A satellite antenna with a built-in compass stands on one arm stub of our multicopter, and needs a post. One each, 150 a year.

Origin is the seat on the stub's clamp, z up. The clamp has a 14 mm bore below the seat, 12.8 mm deep down to the stub's skin, and an M4 set screw comes in along x at z = -5.5, its tip ending 6.2 mm from the axis. The antenna's underside is to be at z = 37. It is glued on by a 14.1 mm socket, 18 mm deep, with a flat 6.25 mm from the axis, which must face the same way as the set screw so that the compass reads true.

Two leads with plugs fitted run from the antenna down into the stub and need a clear 10 mm way. They mustn't be twisted during fitting.

The antenna weighs 110 g, and a hard landing jerks it with about 8 N. Steel would disturb the compass. It stands in the rain.

The compass rules out steel, so it is 6061 aluminium. Threaded ends would twist the leads and leave the heading to chance. Both ends are plain spigots instead, 13.95 mm in diameter, 11 mm long below and 16 mm above. Each has a flat 6.2 mm from the axis, on the same side. The set screw presses on the lower one, the antenna's socket is glued on the upper, and together they fix the heading.

Between them a 20 mm body gives each spigot a shoulder to sit on, 37 mm apart. Its middle narrows to 17 mm.

The 10 mm bore for the plugs governs the walls: 2 mm in the spigots and 1.2 mm behind the flats. The antenna's load is slight. 8 N at 53 mm is 0.4 N m, less than 3 MPa in the lower spigot.

The set screw loads the wall far more. Tightened with 1 N m it pushes with about 1250 N. On the flat, taken as a plate 6.4 mm across and 1.2 mm thick, that is about 500 MPa, where 6061-T6 yields at 240 MPa, so it would dent the wall into the leads' way. It must be tightened with only 0.3 N m more than it takes to run it in. That gives about 375 N and 150 MPa, and friction still holds the mast down with over 100 N.

It is turned from bar, bored from both ends, and both flats are milled in one set-up, so that they can't differ in angle.

Fitted dry, the mast would let rain into the stub. Water would creep under the lower shoulder or along the set screw's thread, and through the spigot's 0.05 mm of play to the leads' way. So at fitting the shoulder is bedded in neutral silicone sealant, which doesn't corrode aluminium, and is pressed down until metal meets metal. The set screw is tightened dry and then covered with the same sealant, since wet sealant in its thread would make it push harder on the thin wall.

The part in build123d (millimetres):

```python
"""Mast."""

from build123d import *

LEAD_IN = 0.5
MAST_D, MAST_WAIST_D, MAST_H, MAST_BORE = 20, 17, 37, 10  # the bore passes the plugs of the antenna's leads
MAST_END_D, MAST_END_PLAY, MAST_FOOT_L, MAST_HEAD_L = 14, 0.05, 11, 16  # plain spigots, so that the leads aren't twisted
MAST_FLAT = 6.2


def turned(profile):
    """A closed outline of (radius, z) points, revolved about z."""
    with BuildPart() as body:
        with BuildSketch(Plane.XZ):
            with BuildLine():
                Polyline(*profile, close=True)
            make_face()
        revolve(axis=Axis.Z)
    return body.part


MAST_END_R, MAST_TOP = (MAST_END_D - MAST_END_PLAY) / 2, MAST_H + MAST_HEAD_L
MAST_FOOT = [(MAST_END_R - LEAD_IN, -MAST_FOOT_L), (MAST_END_R, LEAD_IN - MAST_FOOT_L), (MAST_END_R, 0), (MAST_D / 2, 0)]  # its shoulder is bedded in sealant at fitting, against rain
MAST_SHANK = [(MAST_D / 2, MAST_H - 3), (MAST_WAIST_D / 2, MAST_H - 9), (MAST_WAIST_D / 2, 16), (MAST_D / 2, 6)]
MAST_HEAD = [(MAST_END_R - LEAD_IN, MAST_TOP), (MAST_END_R, MAST_TOP - LEAD_IN), (MAST_END_R, MAST_H), (MAST_D / 2, MAST_H)]
MAST_FLATS = [(-MAST_FOOT_L, -1), (MAST_H + 1, MAST_TOP)]

with BuildPart() as mast:
    add(turned([(0, MAST_TOP), *MAST_HEAD, *MAST_SHANK, *reversed(MAST_FOOT), (0, -MAST_FOOT_L)]))
    Hole(MAST_BORE / 2)
    for z0, z1 in MAST_FLATS:
        with Locations((MAST_FLAT, 0, z0)):
            Box(MAST_D, MAST_D, z1 - z0, align=(Align.MIN, Align.CENTER, Align.MIN), mode=Mode.SUBTRACT)

result = mast.part
```
